Between the robot's body and its moving camera head there is a gap where the works show and dust gets in. Please close it with a cover that turns with the head.

Datum is the underside of the head's base plate, on the turning axis. The plate is 94 x 34 x 5 mm, its corners rounded to a 6 mm radius, and has M3 threads 32 mm to each side, open from below. Under it sits a round flange, 54 mm in diameter and 6 mm thick. Two uprights stand on the plate, 38 to 44 mm out and 34 mm deep. The body's top lies 5 mm below the datum, with a 58 mm hole in it and four screw heads, 2.2 mm high and 7.6 mm wide, 51 mm from the axis.

The camera's housing is open below, 117 mm wide inside, and its rim is 25 mm up. It tilts 30° each way, and its rear wall then comes within 25 mm of the axis, its front wall, near the corners, within 22 mm. No load but a careless hand and the housing itself: it has no other stop, and lands on the cover a few degrees past 30°. Its drive turns it about an axis 53 mm up, and slips at 0.8 N m. We build 20 a year, in black.

A thin cover with a wide foot and an upright collar, made 20 times a year, suits printed PA12. It needs no tool and takes paint.

The foot is a disc of 116 mm diameter and 2 mm thick, screwed to the base plate from below. It overlaps the body's 58 mm hole by 29 mm all round and leaves a gap of only 3 mm, a long narrow path for dust. It also hides the four screw heads and clears them by 0.8 mm. A 54.6 mm hole lets it pass the round flange.

The collar is 114 x 42 mm outside with 2.5 mm walls and rises 22 mm, 3 mm below the camera housing's rim. At its sides it clears the housing by 1.5 mm, and at full tilt the front wall's corners stay about 2 mm away. Some 2.5° farther they land on the collar, 7 mm above the foot and 46 mm below the tilt axis. There the drive's 0.8 N m presses with 17 N. Even if one corner takes it all, on a 10 mm width of wall, that is 12 MPa, and PA12 bears about 45. A careless hand on the head does more: 50 N, 100 mm above the tilt axis, presses with 109 N. Both corners share that and see 37 MPa each, which holds, but with little to spare. Inside there is 1.5 mm in front of and behind the base plate, and 1.1 mm behind the uprights' outer corners. Two 9 mm windows in the front leave the uprights visible.

CAD program (FreeCAD, mm):

```python
"""Neck."""

import FreeCAD as App
import Part
from FreeCAD import Vector

PRINT_WALL = 2.5
NECK_HALF, NECK_DEPTH, NECK_R, NECK_TOP, NECK_FOOT_D = 57, 21, 16, 1267, 116
SPINDLE_FLANGE_D = 54
YOKE_Z = 1245
YOKE_T = 5
NECK_SCREW_X = 32
UPRIGHT_X = 38
UPRIGHT_T = 6
CLEAR = {2.5: 2.9, 3: 3.4, 4: 4.5, 5: 5.5, 6: 6.6, 8: 9, 10: 11}
SIDES = (1, -1)
FAR = 500


def oblong(half_x, half_y, r, height):
    block = Part.makeBox(2 * half_x, 2 * half_y, height, Vector(-half_x, -half_y, 0))
    return block.makeFillet(r, [e for e in block.Edges if e.BoundBox.ZLength > height / 2])


NECK_FLOOR = 2


def make_neck():
    """Its floor lies under the head's base plate, whose underside is z = 0."""
    below = Vector(0, 0, -NECK_FLOOR)
    floor = Part.makeCylinder(NECK_FOOT_D / 2, NECK_FLOOR, below)
    holes = [Part.makeCylinder(SPINDLE_FLANGE_D / 2 + 0.3, NECK_FLOOR, below)]
    for side in SIDES:
        holes.append(Part.makeCylinder(CLEAR[3] / 2, NECK_FLOOR, Vector(side * NECK_SCREW_X, 0, -NECK_FLOOR)))
    floor = floor.cut(holes)

    height = NECK_TOP - YOKE_Z
    wall = oblong(NECK_HALF, NECK_DEPTH, NECK_R, height)
    wall = wall.cut(oblong(NECK_HALF - PRINT_WALL, NECK_DEPTH - PRINT_WALL, NECK_R - PRINT_WALL, height))
    width, depth = UPRIGHT_T + 3, 4 * PRINT_WALL
    for side in SIDES:  # the uprights show here
        x = side * (UPRIGHT_X + UPRIGHT_T / 2)
        wall = wall.cut(Part.makeBox(width, depth, FAR, Vector(x - width / 2, -NECK_DEPTH - depth / 2, YOKE_T)))

    return floor.fuse(wall).removeSplitter()


result = make_neck()
Part.show(result)
```
